Please design the lower closure of a hollow pump piston, which also has to guide the piston in its cylinder. Heights are from its top face, where the piston's body sits.

The body is moulded in ABS, and its rim is 85.3 mm across. It has a welding tongue 1 mm wide and 1 mm long, with a 0.35 mm melting ridge beyond. The tongue runs on an 82.8 mm circle, straight across between a front and a rear chamber, and round the front of the centre on a radius of 8.3 mm. An O-ring of 5 mm cord lies round the rim and rests on your top face.

The cylinder is of PP, greased inside. Its bore is 94 mm at the bottom and 94.3 mm at the top, ±0.2 mm. Its floor comes within 16 mm of the datum.

Two valve discs, 20 mm across with 3 mm stems for a 2.5 mm wall, sit 28 mm from the axis: the rear one below the plate, the front one above.

Side load is 210 N, pressure up to 1 bar. 50,000 a year.

The plate must weld to the body and slide on greased plastic without scratching it. I mould it in ABS, 2.5 mm thick to suit the valve stems.

For guidance the edge turns down into a skirt 12 mm tall and 93.5 mm across. That leaves 0.25 mm a side at the bottom of the bore and 0.4 mm at the top, and still 0.15 mm in the smallest bore. The skirt's foot stays about 4 mm off the floor. Its last 2 mm taper in by 0.2 mm, and the mould parts at the foot, so flash cannot touch the bore. The gate is in the middle of the plate for the same reason. The taper is an undercut in the cavity, so the core must draw first; the skirt then has room to spring in. The solid plate above it cannot, and its edge is 0.1 mm a side wider than the foot, so as drawn it would scrape or jam in the cavity's mouth. The taper (`LAND_RELIEF`) must be cut from 0.2 to 0.1 mm. The plate's edge then passes to within 0.02 mm, and the skirt springs in by 0.1 mm, a strain of 0.2% round it and about 0.6% where it bends from the plate, which ABS stands. Flash at the foot still starts 0.1 mm inside the ring that bears on the bore.

Outside the rim, the flat top is the lower wall of the O-ring's groove.

The weld grooves are 1.4 mm wide and 1 mm deep, which leaves room beside the tongue for melt. Each valve seat has four windows round a 3 mm stem hole, giving 145 mm² for the air.

The part in OpenSCAD (millimetres):

```openscad
/*
Piston plate.

z = 0 is the underside of the plate, 2.5 mm below the brief's datum, the top face. The front is at -Y.
*/

$fn = 96;
FN_LARGE = 360;  // for the rim and the skirt
eps = 0.01;

WALL = 2.5;
DRAFT = 0.6;
TUBE_BORE = 14;
DUCT_D = 19.2;
// the plate's skirt, which alone bears on the bore
LAND_D = 93.5;
LAND_H = 12;
LAND_RELIEF = 0.2;
GROOVE_D = 85.3;
TONGUE = 1;
WELD_GROOVE = 1.4;
VALVE_Y = 28;
VALVE_PORT_D = 16.5;
VALVE_SPOKE = 1.6;
VALVE_D = 20;
STEM_D = 3;

// What the draft takes off a side over this length.
function lean(length) = length * tan(DRAFT);

// Two seats through the wall above z: four windows round a stem hole.
module valve_seats(z) {
    for (y = [VALVE_Y, -VALVE_Y])
        translate([0, y, z - eps])
            linear_extrude(WALL + 2 * eps) {
                difference() {
                    circle(d = VALVE_PORT_D);
                    for (angle = [45, -45])
                        rotate(angle) square([VALVE_D, VALVE_SPOKE], center = true);
                    circle(STEM_D / 2 + 2);
                }
                circle(d = STEM_D);
            }
}

// the ultrasonic weld runs round the rim and along the wall between the chambers
module weld_seam(width) {
    rim = (GROOVE_D - WALL) / 2;
    duct = (DUCT_D + TUBE_BORE) / 4;

    translate([0, 0, WALL - TONGUE])
        linear_extrude(TONGUE + eps) {
            difference() {
                circle(rim + width / 2, $fn = FN_LARGE);
                circle(rim - width / 2, $fn = FN_LARGE);
            }
            difference() {
                union() {
                    difference() {
                        circle(duct + width / 2);
                        translate([-DUCT_D / 2, 0]) square(DUCT_D);
                    }
                    square([2 * rim, width], center = true);
                }
                circle(duct - width / 2);
            }
        }
}

module plate() {
    r = LAND_D / 2;
    foot = WALL - LAND_H;

    // fillet between the underside and the sloping inside of the skirt
    fillet_r = 1;
    slope = atan(0.3 / -foot);
    fillet_x = r - WALL + fillet_r * (tan(slope) - 1 / cos(slope));
    steps = 24;

    rotate_extrude($fn = FN_LARGE)
        polygon(concat(
            [[0, WALL], [0, 0]],
            [for (i = [0:steps])
                let (a = 90 + (slope - 90) * i / steps)
                [fillet_x + fillet_r * cos(a), fillet_r * (sin(a) - 1)]],
            [
                [r - WALL + 0.3, foot],
                [r - LAND_RELIEF, foot],
                [r, foot + 2],
                [r - lean(LAND_H - 2), WALL],
            ]
        ));
}

difference() {
    plate();
    valve_seats(0);
    weld_seam(WELD_GROOVE);
}
```
